Two small speakers warn people near a yard robot. Each looks out through a window in a 3 mm plastic wall. This part fills the window from behind, carries the speaker and lets the sound out.

- Window: 42 wide, 48 high. Behind it the wall is flat for 34 mm to each side of the window's centre, 32 below and 36 above.
- Speaker: weatherproof, 40 mm across, 25 g, centred on the window. It is bonded by a flat rim between 36 and 40 diameter; its cone lies free inside that.
- Rain may reach the cone but must not get past it into the robot.
- It should look like a dark opening from outside.
- Sun, -25 to +50 °C.
- 240 a year.

Rain decides the pattern. The speaker seals the opening only if every slot ends inside its bonded rim, so all slots must lie within a 36 mm circle.

Five upright slots, 3 wide and 7 apart, follow that circle: 35 long in the middle, then 32, then 18 at the sides. The closest slot end stays 0.4 mm inside the rim. Together they open about 395 mm², or 39% of the circle, and leave 4 mm bars between them.

The plate is 54 × 60, which gives a 6 mm bonding border all round the window and stays on the flat of the wall. Black acrylic, 2 mm thick, is dark right through, so cut edges need no paint. It carries only 25 g. The outline and slots are cut from sheet in one go, with no tool to pay for.

The model, in build123d:

```python
"""Grille."""

import math
from functools import cache
from build123d import *

GRILLE = (42, 48)


def outline(points, inset=0):
    """A polygon in which a third number rounds that corner."""
    with BuildSketch() as sketch:
        Polygon(*[p[:2] for p in points], align=None)
        for p in points:
            if len(p) > 2:
                fillet(sketch.vertices().sort_by_distance((p[0], p[1], 0))[0], p[2])
        if inset:
            offset(amount=-inset, kind=Kind.INTERSECTION)
    face = sketch.face()
    return face if face.normal_at().Z > 0 else -face


def prism(face, plane, start, end, mode=Mode.ADD):
    extrude(plane.offset(start).location * face, end - start, dir=plane.z_dir, mode=mode)


def corners(width, height, radius, at):
    return [(at[0] + i * width / 2, at[1] + j * height / 2, *([radius] if radius else [])) for i, j in ((-1, -1), (1, -1), (1, 1), (-1, 1))]


def pad(width, height, radius=0, at=(0, 0)):
    return outline(corners(width, height, radius, at))


def oval(length, width, at=(0, 0), angle=0):
    with BuildSketch() as sketch:
        with Locations(at):
            SlotOverall(length, width, rotation=angle)
    return sketch.face()


def block(width, depth, z0, z1, at=(0, 0), radius=0, mode=Mode.ADD):
    prism(pad(width, depth, radius, at), Plane.XY, z0, z1, mode)


@cache
def make_grille():
    with BuildPart() as grille:
        block(GRILLE[0] + 12, GRILLE[1] + 12, 0, 2, radius=4)
        for x in range(-14, 15, 7):  # the slots stay within the speaker's bonded rim
            prism(oval(round(2 * math.sqrt(16**2 - x**2)) + 3, 3, (x, 0), 90), Plane.XY, 0, 2, Mode.SUBTRACT)
    return grille.part


result = make_grille()
```
